Carries a robot cleaner's left wheel arm and keeps floor dirt out.

Positions: x outward from the robot's centre plane, y ahead of the axle, z above the floor (mm).
- Tyre: Ø66 × 17, centred at x 115, z 33.
- Gearbox arm: x 124.3 to 139.9. It swings 28° down on a 4 × 40 pin at y 55, z 22. It needs stops at rest (its top, z 52.1 at y −13) and dropped (its peg, x 141 to 143, y 34, z 16.4).
- Spring: Ø6, along y at x 136.2, z 63; its rear loop, 4.4 inside, is held at y −30. Lasting pull 12.5 N.
- Drop switch: holes at (143.75, 29) and (150.25, 29), underside at z 36.
- Chassis: floor at z 14; Ø6.4 screw bosses up to z 21 at (99, 67), (149, 0), (114, −43).
- Ceiling above: z 70.
- Wheel load 13 N, 38 N over bumps. 60,000 a year.

Tyre, arm and spring share a space only 56 mm high, so the roof has two levels. An arch with 1.8 mm walls clears the tyre by 1.9 mm and tops out at 69.7. Beside it the roof over the arm drops to 56.3, and the spring lies in that valley.

The spring's loop sits round a 4.3 mm collar on a 6.4 mm post. The pull acts 6.7 mm above the roof: 84 N·mm on the bored post, or 3.3 MPa, low enough for ABS under lasting load.

Two lugs hold the pivot pin in 3.98 mm holes, formed by side pins in the mould; ribs brace both. A rib under the roof is the arm's upper stop, the flange at the foot its lower one. In a 38 N bump the rib takes (38 × 55 − 12.5 × 41)/69 = 23 N.

Three caps drop over the chassis bosses and locate the housing before screwing. The switch stands on two posts, on a moulded pin and a screw. The front is open for the arm and leans 3°, where the mould halves shut.

The model, in CadQuery:

```python
"""Left wheel housing. x runs to the robot's right, so the brief's outward x is -x in the finished part; y ahead of the axle, z above the floor."""

import math
import cadquery as cq

WALL, THIN, RIB, DRAFT = 3, 1.8, 1.4, 0.6
THIN_BLEND = THIN / 2
RIB_BLEND = 0.6
SHUT_OFF = 3  # the lean of edges at which the halves of a mould shut on each other
BOSS_D, PILOT_D, CLEAR_D = 6.4, 2.3, 3.2  # for 2.9 mm thread-forming screws
KNURL_FIT = 0.02  # on a knurled pin's shank: its crests, 0.15 proud, do the holding
SIDES = (1, -1)  # right, left
BODY_R = 160
FLOOR_Z = 11
DECK_Z = 73
FLOOR_TOP = FLOOR_Z + WALL
CEILING_Z = DECK_Z - WALL


def polar(radius, angle, centre=(0, 0)):
    return centre[0] + radius * math.cos(math.radians(angle)), centre[1] + radius * math.sin(math.radians(angle))


SEAT_Z = 21  # top of the chassis bosses that carry the modules
WHEEL_D = 66
AXLE_Z = WHEEL_D / 2
PIVOT = (55, -11)
PIVOT_D = 4
ARM_SCREWS = [(-13, 13.5), (45, -11), (57, 16.5)]
HORN, SPRING_X, SPRING_POST, SPRING_D, SPRING_WIRE = (57, 30), 136.2, -30, 6, 0.8
HOOK_Z = AXLE_Z + HORN[1] + 0.5  # the spring's rear loop lies round a collar under the screw's head
HOOK_COLLAR = SPRING_D - 2 * SPRING_WIRE - 0.1
FENDER_X, FENDER_R, FENDER_FRONT, ARM_ROOF, FLANGE_Z = (103.6, 126.7, 142.7), 36.7, 22, 56.3, FLOOR_TOP + 2.4
LUG_X = ((102.5, 105.5), (140.3, 143.3))
HOUSING_TABS, TAB_D = [(99, 67), (149, 0), (114, -43)], 9.6
SWITCH_AT = (147, 29)
SWITCH_Z = 36
SWITCH_HOLES = 6.5
TANK_X = 86
BAY_X = TANK_X + 0.5


def discs(d, points, start, end, draft=DRAFT):
    """Round posts or bores from one level to another, tapering on the way."""
    return cq.Workplane(origin=(0, 0, start)).pushPoints(points).circle(d / 2).extrude(end - start, taper=draft)


def rect(x0, x1, y0, y1, start, end, draft=DRAFT):
    """A block from one level to another, tapering on the way."""
    middle = ((x0 + x1) / 2, (y0 + y1) / 2, start)
    return cq.Workplane(origin=middle).rect(x1 - x0, y1 - y0).extrude(end - start, taper=draft)


def plate(w, h, x, y, start, end, draft=DRAFT):
    return rect(x - w / 2, x + w / 2, y - h / 2, y + h / 2, start, end, draft)


def hull(circles, inset=0):
    """The figure that a band stretched round circles (y, z, r) encloses, at x = 100."""
    outer = [max(circles, key=lambda c: polar(1, a)[0] * c[0] + polar(1, a)[1] * c[1] + c[2]) for a in range(360)]
    ring = [c for c, before in zip(outer, outer[-1:] + outer) if c != before]
    normals = [math.degrees(math.atan2(b[1] - a[1], b[0] - a[0]) - math.acos((a[2] - b[2]) / math.dist(a[:2], b[:2]))) for a, b in zip(ring, ring[1:] + ring)]
    arcs = []
    for (x, y, r), start, end in zip(ring, normals[-1:] + normals, normals):
        middle = start + (end - start) % 360 / 2
        arcs.append([polar(r - inset, angle, (x, y)) for angle in (start, middle, end)])
    figure = cq.Workplane("YZ", origin=(100, 0, 0)).moveTo(*arcs[-1][2])
    for start, middle, end in arcs:
        figure = figure.lineTo(*start).threePointArc(middle, end)
    return figure.close()


def rooted(solid, start, r):
    """The solid with its foot, at level start, blended into the face that it stands on."""
    foot, box, margin = solid.faces("<Z").val(), solid.val().BoundingBox(), r + 0.1
    ground = rect(box.xmin - margin, box.xmax + margin, box.ymin - margin, box.ymax + margin, start, start - 0.2, 0)
    return (
        solid.union(ground)
        .edges()
        .filter(lambda edge: abs(edge.Center().z - start) < 0.001 and edge.distance(foot) < 0.01)
        .fillet(r)
    )


def pilots(d, points, mouth, floor):
    """Holes for thread-forming screws, on tapered core pins: d wide a little way in."""
    return discs(d + 0.06, points, mouth, floor, 0.55)


def lead_ins(d, points, mouth, way):
    """Chamfers at the mouths of bores that run up (1) or down (-1) from that level."""
    return discs(d + 0.8, points, mouth, mouth + 0.5 * way, 45)


def lean(height):
    return height * math.tan(math.radians(DRAFT))


def tabs(body, points):
    """Caps that drop over the chassis' bosses."""
    return (
        body.union(discs(TAB_D, points, FLOOR_TOP, SEAT_Z + 2))
        .cut(discs(BOSS_D + 0.3, points, FLOOR_TOP, SEAT_Z))
        .cut(lead_ins(BOSS_D + 0.45, points, FLOOR_TOP, 1))
        .cut(discs(CLEAR_D, points, SEAT_Z, SEAT_Z + 2, 0))
    )


def fender_limit():
    """The wheel housing's open front leans back."""
    return rect(BAY_X, BODY_R, -60, FENDER_FRONT, FLOOR_TOP, CEILING_Z, SHUT_OFF)


def fender(inset):
    """The wheel housing's outside or, with an inset, its room; y from the axle."""
    front = FENDER_FRONT + THIN
    arch = hull([(0, AXLE_Z, FENDER_R), (0, 0, FENDER_R + 0.5), (40, AXLE_Z, FENDER_R - 0.1)], inset).extrude(30)
    tyre = rect(FENDER_X[0] + inset, FENDER_X[1] - inset, -50, front, FLOOR_TOP, CEILING_Z).intersect(arch)
    arm = rect(120 + inset, FENDER_X[2] - inset, -38 + inset, front, FLOOR_TOP, ARM_ROOF - inset)
    closed = lambda edge: edge.Center().z > FLOOR_TOP + 1 and edge.Center().y < front - 1
    blend = THIN_BLEND if inset else 2
    tyre = tyre.faces("<X or >X").edges().filter(closed).fillet(blend)
    return tyre.union(arm.edges().filter(closed).fillet(blend))


SWITCH_PIN, SWITCH_SCREW = ((SWITCH_AT[0] + side * SWITCH_HOLES / 2, SWITCH_AT[1]) for side in SIDES)


def make_right_wheel_housing():
    pivot, (inner, outer) = (PIVOT[0], AXLE_Z + PIVOT[1]), LUG_X
    outside = fender(0).intersect(fender_limit())
    flange = [(101.5, -40), (145, -40), (145, 20), (153, 24), (153, 32), (145, 42), (145, pivot[0] + 3), (outer[1], pivot[0] + 5), (outer[0], pivot[0] + 5),
              (outer[0], 44), (140.9, 40), (140.9, FENDER_FRONT - 2), (105.4, FENDER_FRONT - 2), (105.4, 66), (101.5, 66)]
    floor = cq.Workplane(origin=(0, 0, FLOOR_TOP))
    housing = outside.union(floor.polyline(flange).close().extrude(FLANGE_Z - FLOOR_TOP, combine=False))
    housing = (
        housing.edges()
        .filter(lambda edge: abs(edge.Center().z - FLANGE_Z) < 0.001 and edge.Center().y < FENDER_FRONT - 2 and edge.distance(outside.val()) < 0.01)
        .fillet(THIN_BLEND)
    )
    valley = rooted(rect(FENDER_X[0], FENDER_X[1] - lean(ARM_ROOF - FLOOR_TOP), -50, 50, ARM_ROOF, ARM_ROOF + 1), ARM_ROOF, THIN_BLEND)  # between the arch and the arm's roof
    housing = housing.union(valley.intersect(rect(FENDER_X[1] - 3.6, SPRING_X, -26.5, FENDER_FRONT, FLOOR_TOP, CEILING_Z, SHUT_OFF)))
    housing = housing.cut(fender(THIN))

    lug = hull([(*pivot, 4.4), (pivot[0] - 0.5, FLOOR_TOP, 5.2)]).extrude(45)
    for a, b in LUG_X:
        housing = housing.union(rect(a + 0.05, b - 0.1, 40, 70, FLANGE_Z, 30).intersect(lug))
    housing = housing.union(rect(FENDER_X[0] + 0.1, FENDER_X[0] + 1.7, FENDER_FRONT - 1.5, pivot[0] - 2, FLANGE_Z, pivot[1] - 0.5))  # braces the inner lug
    brace = (
        rect(143.4, 145, 14, pivot[0] + 3, FLANGE_Z, pivot[1] + 4)
        .union(rect(142, 145, 14, 21, FLANGE_Z, pivot[1] + 4))
        .union(rect(142.6, 145, pivot[0] - 4, pivot[0] + 3, FLANGE_Z, pivot[1] + 4))
    )
    above_flange = cq.Workplane(origin=(0, 0, FLOOR_TOP)).polyline(flange).close().extrude(ARM_ROOF - FLOOR_TOP)
    housing = housing.union(rooted(brace, FLANGE_Z, 0.5).intersect(above_flange))  # braces the outer lug, clear of the arm's pegs
    housing = housing.cut(cq.Workplane("YZ", origin=(inner[0], 0, 0)).moveTo(*pivot).circle((PIVOT_D - KNURL_FIT) / 2).extrude(outer[1] + 2 - inner[0]))

    housing = housing.union(plate(2.4, 4, 144.6, HOUSING_TABS[1][1], FLOOR_TOP, FLANGE_Z, 0))
    housing = housing.union(plate(4, 2.4, HOUSING_TABS[2][0], -38.6, FLOOR_TOP, FLANGE_Z, 0))
    housing = tabs(housing, HOUSING_TABS)
    housing = housing.union(rect(FENDER_X[1] - 1.2, FENDER_X[2] - 1.2, ARM_SCREWS[0][0] - 1.8, ARM_SCREWS[0][0], ARM_ROOF - THIN, AXLE_Z + ARM_SCREWS[0][1] + 5.65, 0))  # the arm's upper stop

    post = [(SPRING_X, SPRING_POST)]
    housing = (
        housing.union(rooted(discs(BOSS_D, post, ARM_ROOF, HOOK_Z - 1), ARM_ROOF, RIB_BLEND))
        .union(discs(BOSS_D - 1.4, post, ARM_ROOF - THIN, HOOK_Z - 11.5))
        .union(discs(HOOK_COLLAR, post, HOOK_Z - 1, HOOK_Z, 0))
        .cut(pilots(PILOT_D, post, HOOK_Z, HOOK_Z - 10.2))
    )

    # The drop switch lies on two posts, held by a moulded pin and a screw
    return (
        housing.union(rooted(discs(4, [SWITCH_PIN], FLANGE_Z, SWITCH_Z), FLANGE_Z, RIB_BLEND))
        .union(rooted(discs(4, [SWITCH_SCREW], FLANGE_Z, SWITCH_Z), FLANGE_Z, RIB_BLEND))
        .union(rooted(plate(SWITCH_HOLES, RIB + 0.4, *SWITCH_AT, FLANGE_Z, SWITCH_Z), FLANGE_Z, RIB_BLEND))
        .union(discs(1.9, [SWITCH_PIN], SWITCH_Z, SWITCH_Z + 3, 0))
        .cut(pilots(1.35, [SWITCH_SCREW], SWITCH_Z, SWITCH_Z - 4.6))
    )


result = make_right_wheel_housing().mirror("YZ")
```
